If the control fails, a stone router's gantry runs into a rubber buffer at each end of its two side beams. This part holds one buffer.

- It stands on the flat top of a steel side beam, which is the datum for heights.
- The buffer is 40 mm across and 30 mm long, with an M8 stud 10 mm long. Its axis is level, 70.4 mm above the beam.
- Worst push on the buffer: 4.4 kN along the beam, from the gantry's impact and its motor together.
- At the front end a pleated cover passes over the part. Its inside is 122 mm above the beam, 60 mm from the buffer's axis on one side and 107 mm on the other.
- Wet grit can reach it.
- 240 are needed a year.

This is a short cantilever, so bending at its foot sets the thickness. The moment is 4,400 N x 70.4 mm = 310 N m.

A plate 44 mm wide backs the whole width of the 40 mm buffer. In 12.7 mm steel its foot would see 262 MPa, above the 235 MPa yield of mild steel. In 19.05 mm it sees 116 MPa, half the yield, so I take that.

I cut the post by laser and weld it to the beam. Its square foot gives the weld a full 44 mm on each face. The post is 86.4 mm high, well under the cover, and its top corners are rounded to 20 mm to follow the buffer. One M8 thread through the plate takes the stud, with far more length than its 10 mm, so the buffer is changed without touching the weld.

The part in FreeCAD (millimetres):

```python
"""Stop post, drawn lying down: y is the height above the beam's top, and the buffer sits on the face at z = 0.

BED_Z, SIDE_TOP, POST_TOP and BUFFER_Z are heights above the floor.
"""

import FreeCAD as App
import Part
from FreeCAD import Vector

THICK = 19.05
BED_Z = 335
SIDE_TUBE = (228.6, 228.6, 7.94)  # width, height, wall
SIDE_TOP = BED_Z + SIDE_TUBE[1]
Y_BUFFER = (40, 30, 8)
POST_W = 44
POST_TOP = 650
BUFFER_Z = 634

height = POST_TOP - SIDE_TOP
post = Part.makeBox(POST_W, height, THICK, Vector(-POST_W / 2, 0, -THICK))
top_corners = [
    e for e in post.Edges
    if abs(e.CenterOfMass.y - height) < 0.001 and abs(e.CenterOfMass.z + THICK / 2) < 0.001
]
post = post.makeFillet(20, top_corners)

hole = Part.makeCylinder(Y_BUFFER[2] / 2, THICK + 2, Vector(0, BUFFER_Z - SIDE_TOP, -THICK - 1))
post = post.cut(hole)

result = post
Part.show(result)
```
